A 17 g motor lies in an open-ended plastic cradle and must not slide out backwards when the car is knocked or stood on end; this part holds it and goes on by hand, without tools. Measured forward from the motor's rear face, the cradle begins at 13.5 mm. Its top and bottom faces lie 8.55 mm from the motor's axis, and each has a hook 5 mm wide, 4 mm long and 0.8 mm high, its rear half a ramp, with its catching face at 19.5 mm. The gearmotor is later bolted to a rail, whose flat wall then covers one of these faces, 9.5 mm from the motor's axis. The motor is 15.1 mm over its flats, but 14.1 mm over its last 5 mm, the brush cap. On its rear face are a round bearing boss, 6.1 mm across and 1.6 mm high, and two solder tabs 6.6 mm either side of the axis, which must stay free. 8,000 a year.

Hooks on two opposite faces suggest a U that passes behind the motor and snaps over both. I mould it in polypropylene, which bends repeatedly without cracking.

The strip is 0.75 mm thick, which keeps its tips 9.44 mm from the motor's axis, just clear of the rail. To pass a 0.8 mm hook, a leg about 20 mm long bends with a strain of 1.5 x 0.75 x 0.8 / 20² = 0.2%, so it goes on by hand. Each leg has a 4.6 x 5.3 mm window, whose front edge lies 0.33 mm ahead of the hook's catching face. A close fit with 0.03 mm of play would be too little: the motor's length and the mouldings can together be some 0.3 mm out, and the strap would then stop short of the catch. With 0.33 mm it still catches. The motor may slide back by as much, or by some 0.6 mm where the parts are out the other way. Its pinion allows this, as it reaches 3 mm past the gear teeth that it drives.

Behind the motor the strap is 8.6 mm wide, which leaves about 2 mm to each solder tab. A 6.3 mm hole there lets the bearing boss through, so the strap lies flat on the motor's end.

The legs widen to 11 mm at their tips. This gives the edges 3 degrees, so the two halves of the mould can shut on each other without scraping, and leaves more material beside the windows. The windows themselves lie across the mould's opening, so each takes a slide.

CAD program (OpenSCAD, mm):

```openscad
// Motor strap. x points forward; the motor's axis is y = z = 0 and its rear face is x = -50.5.

$fn = 96;
eps = 0.01;

SHUT_OFF_DRAFT = 3;
CASE_W = 22.6;
CASE_T = 19;
CASE_REAR = -25.5;
CRADLE_END = -37;
CRADLE_WALL = 0.95;
MOTOR_PLAY = 0.1;
HOOK_X = -31;
HOOK_L = 4;
HOOK_W = 5;
STRAP_T = 0.75;
STRAP_TIP = -28.3;
STRAP_W = 8.6;  // its width behind the motor; the legs widen toward their tips
MOTOR_FLATS = 15.1;
MOTOR_L = 25;
MOTOR_BOSS = 6.1;

// An outline from its left half, rear to front.
function closed(half) = concat(
    [for (p = half) [p[0], -p[1]]],
    [for (i = [len(half) - 1 : -1 : 0]) half[i]]
);

CRADLE_TOP = (MOTOR_FLATS + MOTOR_PLAY) / 2 + CRADLE_WALL;
MOTOR_BACK = CASE_REAR - MOTOR_L;
STRAP_LEG = [
    [MOTOR_BACK, MOTOR_FLATS / 2 + 0.15],
    [CRADLE_END - 0.2, CRADLE_TOP + 0.03],
    [STRAP_TIP, CRADLE_TOP + 0.14]
];  // its inner face
STRAP_CATCH = HOOK_X + 0.33;
STRAP_WINDOW = [HOOK_L + 0.6, HOOK_W + 0.3];  // it catches even if motor and mouldings are 0.3 out together

// What the strap encloses, grown by its thickness or not; nose extends it past the tips.
module strap_section(grow, nose = 0) {
    r = 0.6 + grow;
    rear = STRAP_LEG[0] + [-grow, grow];
    knee = STRAP_LEG[1] + [0, grow];
    tip = STRAP_LEG[2] + [0, grow];
    slope = atan2(knee[1] - rear[1], knee[0] - rear[0]);

    hull() {
        // rounded rear corners, tangent to the back and to the legs
        for (side = [-1, 1])
            translate([rear[0] + r, side * (rear[1] + r * tan(slope) - r / cos(slope))])
                circle(r);
        polygon(closed([knee, tip, tip + [nose, 0]]));
    }
}

module strap_plan() {
    back = MOTOR_BACK - STRAP_T;
    polygon(closed([
        for (x = [back - eps, STRAP_TIP + eps])
            [x, STRAP_W / 2 + (x - back) * tan(SHUT_OFF_DRAFT)]
    ]));
}

module strap() {
    difference() {
        intersection() {
            rotate([90, 0, 0])
                linear_extrude(CASE_W, center = true)
                    difference() {
                        strap_section(STRAP_T);
                        strap_section(0, nose = 1);
                    }
            linear_extrude(2 * CASE_T, center = true)
                strap_plan();
        }
        translate([STRAP_CATCH - STRAP_WINDOW[0] / 2, 0, 0])
            cube([STRAP_WINDOW[0], STRAP_WINDOW[1], CASE_T + 1], center = true);
        translate([MOTOR_BACK - STRAP_T - eps, 0, 0])
            rotate([0, 90, 0])
                cylinder(h = STRAP_T + 2 * eps, r = (MOTOR_BOSS + 0.2) / 2);
    }
}

strap();
```
